A laser scanner that measures the tunnel's bore sits on a bracket at the front of a rail trolley. Two horizontal bars, one above the other, carry the bracket between two uprights. Please design the bar; the same piece should do for top and bottom.

Measure from the scanner's axis, midway between the uprights:
- The uprights are 40 mm square tube, with facing sides 410 mm apart.
- The bars' centrelines lie 57.5 mm above and below the axis.
- The bracket's flange lies on the bars' front faces. Its four M5 screws are at 72 mm to each side and 50 mm above and below the axis.

Scanner and bracket weigh 2 kg, centred 110 mm in front of the bars; allow 5 g for rail joints. The bars' insides can't be reached once the frame is built. Yearly need: 40.

Shock first: 2 kg at 5 g is 98 N, and 110 mm out it makes 11 N m. Over the 100 mm between screw rows that pulls 110 N on one bar, 55 N a screw. Each screw is 133 mm from an upright, so the bar bends with 7 N m, under 2 MPa in 40 × 40 × 3 tube. A lighter section would do, but this one matches the uprights and its wall takes rivet nuts.

The bar is 6061-T6, sawn to 410 mm and welded between the uprights. Two countersunk M5 rivet nuts, in 7 mm holes at ±72 mm, give threads without access from behind. They are drilled after welding, so that the pattern fits the bracket.

The screws lie 7.5 mm off the bar's centreline, toward the scanner's axis. Turned end for end, the same bar therefore serves above and below.

The model, in build123d:

```python
"""Scanner bar, about its own middle: x runs along it, y toward the scanner's axis, 57.5 mm away, and z out of its front face."""

import math
from collections import namedtuple
from functools import cache
from build123d import *

Y = Vector(0, 1, 0)
Z = Vector(0, 0, 1)
NEAR, FAR = -1, 1
SIDES = (NEAR, FAR)
TUBE, WALL, TUBE_R = 40, 3, 2
HALF_LENGTH, BOTTOM, TOP, CORNER = 420, 170, 485, 75
POD_OUT, POD_IN = 835, 440
RAIL_OUT = HALF_LENGTH - CORNER
RAIL_IN = RAIL_OUT - TUBE
MIDDLE = (BOTTOM + TOP) / 2
INNER_Y = POD_IN + TUBE / 2
HOOP_Y = 225
RAIL_END = POD_OUT - TUBE
HOOP_BAR_Z = (265, 380)
POST_XY, DIAGONAL = 105, 35
PLATFORM = POST_XY + TUBE / 2
KNEE_X = RAIL_IN + TUBE / 2 * math.tan(math.radians(DIAGONAL / 2))
DECK_Z = 405
DECK_BAR_Y = -285
HANGER = TOP - DECK_Z
BAR_SCREWS = (-190, -95, 95, 190)
RIVET_NUT, RIVET_HEAD = {4: (6, 9.5), 5: (7, 10.5), 8: (11, 13.5)}, 1.5  # countersunk rivet nuts: hole, length as set
CLIP_AT, CLIP_REACH = Vector(180, -INNER_Y, BOTTOM - 6), 14
SADDLE_SCREWS = (262, 354)
MAST_PIN_AT = 72
MAST_PIN_HOLE = 13
TRAY_SCREW_X = 270
TRAY_HOLE = 7
SCREW_WAY = 13
MOTOR_X = -215
MOUNT_BOLT = 58
SCAN_Z = sum(HOOP_BAR_Z) / 2
SCAN_EAR = 72
SCAN_SCREW_Z = 50
LOOKOUT_EAR = 38
PITCH = {3: 0.5, 4: 0.7, 5: 0.8, 6: 1, 8: 1.25, 12: 1.75}
SLIP_FIT = 0.03
Bore = namedtuple("Bore", "at along d depth kind blind sink", defaults=("drill", False, 0))


def drill(bores):
    """Cuts holes into the part being built. A blind one ends in the drill's point, a tapped one three pitches deeper."""
    for kind in dict.fromkeys(b[2:] for b in bores):
        d, depth, how, blind, sink = kind
        core, deep = (d - PITCH[d], depth + 3 * PITCH[d]) if how == "tap" else (d - 0.2, depth + 1) if how == "ream" else (d, depth)
        outline = [(0, 0), (sink / 2, 0), (d / 2, (sink - d) / 2)] if sink else [(0, 0), (d / 2, 0)]
        outline += [(d / 2, depth)] + [(core / 2, depth), (core / 2, deep)] * (blind and deep > depth)
        outline += [(0, deep + 0.3 * core if blind else depth)]
        tool = drill_shape(tuple(outline))
        with Locations(*[Plane(b.at, z_dir=b.along) for b in bores if b[2:] == kind]):
            add(tool, mode=Mode.SUBTRACT)


def turned(outline):
    """A solid of revolution about z from (radius, z) points."""
    with BuildPart() as part:
        with BuildSketch(Plane.XZ):
            with BuildLine():
                Polyline(*outline, close=True)
            make_face()
        revolve(axis=Axis.Z)
    return part.part


drill_shape = cache(turned)


def rounded(corners):
    """A flat outline from (x, y) or (x, y, radius) corners."""
    with BuildSketch() as sketch:
        with BuildLine():
            Polyline(*[c[:2] for c in corners], close=True)
        make_face()
        for c in corners:
            if len(c) > 2 and c[2]:
                fillet(sketch.vertices().sort_by_distance((c[0], c[1], 0))[0], c[2])
    face = sketch.face()
    return face if face.normal_at().Z > 0 else -face


def tube(length, bores=(), mitres=(0, 0), size=TUBE, wall=WALL, r=TUBE_R):
    """Square tube along x about the origin; a mitre moves its end by tan(angle) * y."""
    a, b = (math.tan(math.radians(m)) * size / 2 for m in mitres)
    with BuildPart() as part:
        extrude(rounded([(-length / 2 - a, -size / 2), (length / 2 - b, -size / 2), (length / 2 + b, size / 2), (-length / 2 + a, size / 2)]), amount=size / 2, both=True)
        if r:
            fillet(part.edges().filter_by(Axis.X), r)
        Box(length + 2 * size, size - 2 * wall, size - 2 * wall, mode=Mode.SUBTRACT)
        drill(bores)
    return part.part


def nut_holes(places, d, y=0, face=1):
    """Seats of countersunk rivet nuts in one wall."""
    hole = RIVET_NUT[d][0]
    return [Bore((x, y, face * TUBE / 2), Z * -face, hole, WALL, sink=hole + 2 * RIVET_HEAD) for x in places]


def tray_holes(face):
    """For other tubes: holes through both walls, the narrower ones on the side that face names."""
    return [Bore((s * TRAY_SCREW_X, 0, k * TUBE / 2), Z * -k, d, WALL) for s in SIDES for k, d in ((face, TRAY_HOLE), (-face, SCREW_WAY))]


def pin_holes(places):
    """For other tubes: plain holes in one wall."""
    return [Bore((x, 0, TUBE / 2), -Z, MAST_PIN_HOLE, WALL) for x in places]


LID_NUTS = [b._replace(at=(b.at[0], TUBE / 2, 0), along=-Y) for b in nut_holes(BAR_SCREWS[::3], 4)]
SLOPE = math.cos(math.radians(DIAGONAL))
Cut = namedtuple("Cut", "length bores mitres", defaults=((), (0, 0)))
TUBES = {
    "Bottom rail": Cut(2 * RAIL_END),
    "Long top rail": Cut(2 * RAIL_END),
    "Short top rail": Cut(RAIL_END - HOOP_Y - TUBE / 2),
    "Ring bar": Cut(2 * RAIL_OUT, nut_holes(BAR_SCREWS, 4) + LID_NUTS),
    "Ring post": Cut(TOP - BOTTOM - 2 * CORNER),
    "Sill": Cut(2 * RAIL_OUT, nut_holes(BAR_SCREWS, 4) + tray_holes(-1)),
    "Cross bar": Cut(2 * RAIL_IN, nut_holes([CLIP_AT.X - CLIP_REACH], 4, face=-1) + tray_holes(1)),
    "Deck rest": Cut(2 * RAIL_IN),
    "Lid bar": Cut(2 * RAIL_IN, nut_holes(BAR_SCREWS[::3], 4)),
    "Motor beam": Cut(2 * RAIL_IN, nut_holes([MOTOR_X + s * MOUNT_BOLT for s in SIDES], 8)),
    "Deck bar": Cut(2 * (HALF_LENGTH - TUBE)),
    "Scanner bar": Cut(2 * HOOP_Y - TUBE, nut_holes((-SCAN_EAR, SCAN_EAR), 5, SCAN_Z - HOOP_BAR_Z[0] - SCAN_SCREW_Z)),
    "Mast post": Cut(TOP - BOTTOM, nut_holes([z - MIDDLE for z in SADDLE_SCREWS], 4)),
    "Platform bar": Cut(2 * POST_XY - TUBE, pin_holes([MAST_PIN_AT])),
    "Dowel bar": Cut(2 * POST_XY - TUBE, [Bore((0, 0, TUBE / 2), -Z, 8 + SLIP_FIT, WALL, "ream")] + pin_holes([-MAST_PIN_AT, MAST_PIN_AT])),
    "Slot bar": Cut(2 * POST_XY - TUBE),
    "Sensor bar": Cut(2 * POST_XY - TUBE, nut_holes((-LOOKOUT_EAR, LOOKOUT_EAR), 4, face=-1)),
    "Diagonal": Cut((RAIL_IN - PLATFORM) / SLOPE, (), (DIAGONAL, DIAGONAL)),
    "Hoop diagonal": Cut((KNEE_X - PLATFORM) / SLOPE, (), (DIAGONAL, DIAGONAL / 2)),
    "Hoop knee": Cut(RAIL_OUT - KNEE_X, (), (-DIAGONAL / 2, 0)),
    "Stay": Cut(RAIL_IN - PLATFORM),
    "Hanger": Cut(HANGER),
    "Deck tie": Cut(-DECK_BAR_Y - POST_XY - TUBE),
}

result = tube(*TUBES['Scanner bar'])
```
